Please design the piece that joins a clockwise propeller to its shaft on a toy quadcopter, 200,000 a year. Heights are from the top of the upper shaft bush, which is bronze, 4 mm across, and carries the rotor's weight at rest. The bush stands 0.3 out of a tube 5.6 across. The pod's opening round them is 8.4 across and ends at 2.0.

The shaft is 2.0 mm and stands 10.5 above the bush. Its top 9 mm is reduced to 1.8 and knurled. The propeller's underside belongs at 16.7. In it is a pocket 5.0 across and 2.3 deep, with two opposite flats 1.8 from the axis. One 1.4 x 5 tapping screw holds the propeller, its head seated at 20.0. Owners will undo that screw now and then.

Peak torque is 7.8 mN m, lift 0.55 N. Pressing the piece on should set the shaft's end play to 0.4 without measuring. The gear is already on the shaft's foot, and with the shaft's top at 10.5 that play is open under the lower bush. Anticlockwise propellers have three flats and must not fit.

End play is set by a blind bore: its floor lies 10.5 mm up, so the sleeve is pressed on until it meets the shaft's end. The bore is 1.78 mm on the 1.8 knurled neck, and opens to 2.2 or more below it, where the 2.0 shaft must pass freely.

At the foot a small collar, 3.6 to 3.8 mm across, stands 0.4 proud. Only that collar touches the 4 mm bush, and it keeps the wider body 0.7 above the tube. At the sides, 7.2 mm in the pod's 8.4 opening leaves 0.6 all round.

The body is 7.2 mm across and tapers slightly up to the propeller's seat at 16.7. On top stands a spigot 4.8 across and 2.2 high, with two flats 1.7 from the axis. It has 0.1 mm of play in its pocket, and a three-flat pocket won't go over it.

I mould it in PA6, which is tough enough for a press fit and for a screw that is driven again. The screw reaches 3.9 mm into the sleeve.

CAD program (FreeCAD, mm):

```python
"""Hub sleeve CW."""

import FreeCAD as App
import Part
from FreeCAD import Vector
from math import radians, tan

SMALL_PILOT = 1.1
PILOT_L = 5.5
MOUNT_Z = 49.5
TUBE_L = 19.7
BUSH, BUSH_PROUD = (2, 4, 2), 0.3  # the bush's bore, outside diameter and length, and how far it stands out of its tube
SHAFT_D, SHAFT_L, SHAFT_Z, SHAFT_NECK, SHAFT_NECK_L = 2, 36, 44, 1.8, 9
KNURL_PRESS = 0.02
HUB_Z, HUB_D, HUB_TOP = MOUNT_Z + TUBE_L + BUSH_PROUD, 7.2, 86.2
SPIGOT_D, SPIGOT_FLAT, SPIGOT_H = 4.8, 1.7, 2.2
FLATS = {"CW": 2, "CCW": 3}  # a propeller fits only the hub of its own hand


def lean(height, draft):
    return abs(height) * tan(radians(draft))


def pilot(x, y, z, way, d):
    """A tapping screw's hole from z, upward (way 1) or downward (-1): d across at mid-depth, with a lead-in."""
    r, slope = d / 2, lean(PILOT_L / 2, 0.6)
    return turned([(0, 0), (r + 0.25, 0), (r + slope, way * 0.3), (r - slope, way * PILOT_L), (0, way * PILOT_L)]).translated(Vector(x, y, z))


def turned(points):
    """A profile (r, z) revolved about z."""
    profile = Part.makePolygon([Vector(r, 0, z) for r, z in points + points[:1]])
    return Part.Face(profile).revolve(Vector(0, 0, 0), Vector(0, 0, 1), 360)


def spigot(hand, z):
    """The flats that drive a propeller of that hand."""
    part = Part.makeCylinder(SPIGOT_D / 2, SPIGOT_H, Vector(0, 0, z))
    side = Part.makeBox(2, SPIGOT_D, SPIGOT_H, Vector(SPIGOT_FLAT, -SPIGOT_D / 2, z))
    for k in range(FLATS[hand]):
        part = part.cut(side.rotated(Vector(0, 0, 0), Vector(0, 0, 1), k * 360 / FLATS[hand]))
    return part


hand = "CW"

length, floor = HUB_TOP - HUB_Z, SHAFT_Z + SHAFT_L - HUB_Z
neck = floor - SHAFT_NECK_L
hub = turned([(0, 0), (BUSH[1] / 2 - 0.2, 0), (BUSH[1] / 2 - 0.1, 0.4), (HUB_D / 2, 0.4), (HUB_D / 2 - lean(length, 0.7), length), (0, length)])
hub = hub.fuse(spigot(hand, length)).removeSplitter()
top = [e for e in hub.Edges if all(abs(v.Z - length - SPIGOT_H) < 1e-4 for v in e.Vertexes)]
hub = hub.makeChamfer(0.3, top)
bore = [(0, 0), (SHAFT_D / 2 + 0.15, 0), (SHAFT_D / 2 + 0.1, neck - 0.3), ((SHAFT_NECK - KNURL_PRESS) / 2, neck + 0.1), ((SHAFT_NECK - KNURL_PRESS) / 2, floor), (0, floor)]
hub = hub.cut([turned(bore), pilot(0, 0, length + SPIGOT_H, -1, SMALL_PILOT)])

result = hub
Part.show(result)
```
